Steel sleeves rattle in a bowl that vibrates 100 times a second, behind a thin steel panel. We need a lining that soaks up their noise inside that panel.

- The panel's inside has 263.5 mm radius about the bowl's axis, from 74.4° to 178.2°. From there it runs straight on for 83.4 mm. Each end meets a post, which reaches about 30 mm further in than the panel.
- Heights count from the deck. A base plate of 261 mm radius lies under the lining, with its top at 15 mm. The head of an M8 screw stands on it there, up to 23 mm. A rubber trim covers the panel's upper edge down to 448 mm.
- Eight rivet tails stand 1.8 mm out of the panel's inside.
- Along this panel, drive and bowl reach 225 mm from the axis, and nothing may touch them.
- The panel is lifted away by hand for service, and the lining goes with it.
- Dry factory air, 10 to 40 °C. No load but its own weight.
- 100 a year.

Acoustic foam, 15 mm thick, is glued to the panel. A layer absorbs best where it is a quarter of a wavelength thick: 343 m/s / (4 × 0.015 m) = 5.7 kHz, which suits the clatter of small steel parts. It does little for the drive's 100 Hz hum, but no lining that fits here would.

The foam's inner face lies at 248.5 mm radius, more than 23 mm from drive and bowl.

It is cut flat as a plain strip and curved by hand to follow the panel, first the straight part and then the arc, so it needs no mould. The rivet tails press into it, so it needs no holes either.

It is 418 mm high and starts 27 mm above the deck. That keeps it 12 mm clear of the base plate and 4 mm clear of the screw head, over which it would otherwise drag when the panel comes off. Its top ends 3 mm below the trim, and both ends stop 3 mm short of the panel's, clear of the posts.

The model, in FreeCAD:

```python
"""Rear liner. z = 0 is its lower edge, 27 above the deck."""

import FreeCAD as App
import Part
from FreeCAD import Vector
from math import acos, asin, atan2, cos, degrees, hypot, radians, sin, sqrt

POST = 40
LEFT_POST = (-253, -95)
REAR_POST_TURN = 70
WALL_R = 265
WALL_T = 1.5
REAR_EDGE = (LEFT_POST[0] - 14.5, LEFT_POST[1] + POST / 2 + 0.05)
LINER_T = 15
LINER_H = 418
LINER_SHORT = 3


def polar(radius, angle):
    return Vector(radius * cos(radians(angle)), radius * sin(radians(angle)), 0)


def tangent(point, radius, side):
    """The angle at which a line from point touches the circle, anticlockwise (1) or clockwise (-1) from it."""
    return degrees(atan2(point[1], point[0]) + side * acos(radius / hypot(*point))) % 360


def panel_run(edge, side, post):
    """A panel that leaves that edge flat, then runs anticlockwise (1) or clockwise (-1) to the post at that angle: side, flat length, and the angles between which it is rolled."""
    return side, sqrt(hypot(*edge) ** 2 - WALL_R**2), tangent(edge, WALL_R, side), post - side * POST_ANGLE


POST_ANGLE = degrees(asin(POST / 2 / (WALL_R - WALL_T)))
REAR_RUN = panel_run(REAR_EDGE, -1, REAR_POST_TURN)


def band(run, inner, outer, short=0):
    """The plan of a layer of that panel between two radii."""
    side, flat, start, end = run
    cut = side * degrees(short / inner)
    start, end = start + (0 if flat else cut), end - cut
    tips = [polar(radius, start) + polar(flat - short, start - side * 90) for radius in (inner, outer) if flat]
    edges = [
        Part.Arc(polar(radius, start), polar(radius, (start + end) / 2), polar(radius, end)).toShape()
        for radius in (inner, outer)
    ]
    edges += Part.makePolygon([polar(inner, start), *tips, polar(outer, start)]).Edges
    edges.append(Part.makeLine(polar(inner, end), polar(outer, end)))
    return Part.Face(Part.Wire(Part.sortEdges(edges)[0]))


plan = band(REAR_RUN, WALL_R - WALL_T - LINER_T, WALL_R - WALL_T, short=LINER_SHORT)
liner = plan.extrude(Vector(0, 0, LINER_H))

result = liner
Part.show(result)
```
